In the corner boxes and wheel yokes of a field robot, this piece holds two 3 mm side plates 294 mm apart between their inner faces; each plate has a 13.5 mm hole on the piece's axis. Cover panels and load plates lie on its long faces, 22.5 mm from that axis, and are held by M8 screws whose positions differ among the 28 places in each robot; in the most loaded place a load plate, held to one face by four screws 83 mm apart, tries to tilt the piece end over end with up to 600 N m. It lives in rain and mud, and 140 are needed a year.

Twenty-eight places with different screw positions would mean many drilled variants. A 45 mm square profile with a 10 mm slot in every face avoids that: T-nuts slide to wherever a screw is, and one piece serves everywhere. Its faces lie at the required 22.5 mm.

It is 6063, sawn to 294 mm and anodised. The round core is tapped M12, 28 mm deep, at both ends, so one screw through each side plate closes the joint. An M12 x 25 passes the 3 mm plate and leaves 22 mm in the thread.

The four screws spread the 600 N m along the piece. Even if all of it came in at mid-length, half of it, 300 N m, would bend each side. At a section modulus of about 5.9 cm³ that is 51 MPa, well below what 6063-T6 bears.

The model, in CadQuery:

```python
"""Tie."""

import cadquery as cq

RAIL, SKIN = 45, 3
SLOT, SLOT_LIP, SLOT_DEPTH, SLOT_CHEEK, RAIL_WALL, RAIL_CORES, RAIL_CORNER = 10, 3, 13.5, 11, 1.8, {45: 10.2, 40: 6.8}, 3
END_THREAD = 28  # M12 in the core of a rail
BOX_W = 300


def slot_section(half, web=2.6):
    """The T-slot in the +y face of a square profile."""
    room, core = half - SLOT_CHEEK, half - SLOT_DEPTH
    side = [(SLOT / 2, half), (SLOT / 2, half - SLOT_LIP), (room, half - SLOT_LIP), (room, room + web), (core - web, core)]
    return cq.Workplane("XY").polyline(side + [(-x, y) for x, y in reversed(side)]).close()


length = BOX_W - 2 * SKIN
half = RAIL / 2
room = half - SLOT_CHEEK
void = half - room - 2 * RAIL_WALL

bar = (
    cq.Workplane("XY")
    .rect(RAIL, RAIL)
    .extrude(length)
    .edges("|Z")
    .fillet(RAIL_CORNER)
    .faces(">Z")
    .workplane(origin=(0, 0, 0))
    .rarray(half + room, half + room, 2, 2)
    .rect(void, void)
    .cutThruAll()
)

slot = slot_section(half).extrude(length)
for angle in (0, 90, 180, 270):
    bar = bar.cut(slot.rotate((0, 0, 0), (0, 0, 1), angle))

bar = bar.faces(">Z").workplane(origin=(0, 0, 0)).hole(RAIL_CORES[RAIL])
for end in (">Z", "<Z"):
    bar = bar.faces(end).workplane(origin=(0, 0, 0)).hole(12, END_THREAD)

result = bar
```
